Two posts and a panel make each end of a trolley cabinet. This is the panel; it closes the end and keeps the posts from leaning.

Requirements, measured from the middle of the opening and the decks' end face:
- The posts' inner faces are 429 mm apart; the deck rims above and below are 300 mm apart.
- Each post has 3.3 mm pilot holes in 9 mm bosses, 70 mm above and below the middle and 25 mm in from the end face. They run across the cabinet and take 4.2 × 16 screws.
- Screws are driven from between the posts, before the decks go on.
- A sideways shove puts 100 N across the top of the panel.
- Buckets and feet knock the outside.
- Wiped daily with detergent, alcohol and alkaline cleaner.
- 20,000 panels a year.

The shove tries to turn the frame into a parallelogram. The panel resists with 100 × 300/429 = 70 N up one post and down the other, or 35 N across each of two screws. Keeping the posts straight adds up to 50 × 300/140 = 107 N along a screw.

A flat sheet would drum and buckle easily, so the panel is a dished shell: 3 mm wall, a turned edge 20 mm deep, a face recessed by 7 mm and a raised band 100 mm wide down its middle. The sloping sides stiffen it and release from the mould. It fills the 429 mm between posts and leaves 1.5 mm in height.

Four ears, 22 mm wide, reach inwards and lie flat on the posts' bosses, so no screw shows outside.

PP, injection-moulded with its colour in the resin, survives knocks and wet cleaning without paint. Two slides core the holes in the ears, which lie across the pull.

CAD program (CadQuery, mm):

```python
"""End panel. y points up and z out of the cabinet; z = 0 is the parting line, 1 mm inside the decks' end face."""

from math import radians, tan
import cadquery as cq

WALL = 3
DRAFT = 1
RIB_DRAFT = 0.6
CLEAR = 4.8
CORNER = 5
POST_D = 35
POST_H = 300
POST_Y = 232
CELL = 35
INNER_Y = POST_Y - POST_D / 2
FACE, EDGE = 8, 12  # the panel's depth outside and inside its parting line
MARGIN, RECESS, BAND_W, BAND_H, SLOPE = 44, 7, 100, 4, 70
PANEL_H, EAR_Y, EAR_Z, EAR_W = POST_H - 1.5, 2 * CELL, 24, 22  # ears


def pad(size, z0, z1, r, draft=DRAFT):
    """A rectangular pad with corners of radius r, narrowing from z0 to z1."""
    plan = cq.Sketch().rect(*size).vertices().fillet(r)
    return cq.Workplane("XY", origin=(0, 0, z0)).placeSketch(plan).extrude(z1 - z0, taper=draft)


def dished_body(w, h, inset):
    """The outside (inset 0) or the room inside (inset WALL) of a shell with a recessed face and a raised middle band."""
    floor, run = FACE - RECESS - inset, BAND_H * tan(radians(SLOPE + 8))
    band = (
        cq.Workplane("XZ")
        .polyline([
            (-BAND_W / 2, floor),
            (BAND_W / 2, floor),
            (BAND_W / 2 - run, floor + BAND_H),
            (run - BAND_W / 2, floor + BAND_H),
        ])
        .close()
        .extrude(h, both=True)
    )
    recess = pad((w - 2 * MARGIN, h - 2 * MARGIN), FACE - inset, floor, r=22, draft=SLOPE).cut(band)
    if inset:
        body = pad((w - 2 * inset, h - 2 * inset), -EDGE, FACE - inset, r=2)
    else:
        body = pad((w, h), 0, FACE, r=CORNER).union(pad((w, h), 0, -EDGE, r=CORNER))
    return body.faces(">Z").edges().fillet(4 - inset).cut(recess)


panel = dished_body(2 * INNER_Y, PANEL_H, 0).cut(dished_body(2 * INNER_Y, PANEL_H, WALL))

# Ears that lie on the posts' bosses
ears = (
    cq.Workplane("XY")
    .pushPoints([(s * (INNER_Y - WALL / 2), t * EAR_Y) for s in (-1, 1) for t in (-1, 1)])
    .rect(WALL, EAR_W)
    .extrude(-EAR_Z - 8, taper=RIB_DRAFT)
)
ear_points = [(-EAR_Y, 0), (EAR_Y, 0)]
bosses = (
    cq.Workplane("YZ", origin=(INNER_Y - 2, 0, -EAR_Z))
    .pushPoints(ear_points)
    .circle(6)
    .extrude(2)
)
holes = (
    cq.Workplane("YZ", origin=(0, 0, -EAR_Z))
    .pushPoints(ear_points)
    .circle(CLEAR / 2)
    .extrude(INNER_Y + WALL, both=True)
)

result = panel.union(ears).union(bosses).union(bosses.mirror("YZ")).cut(holes)
```
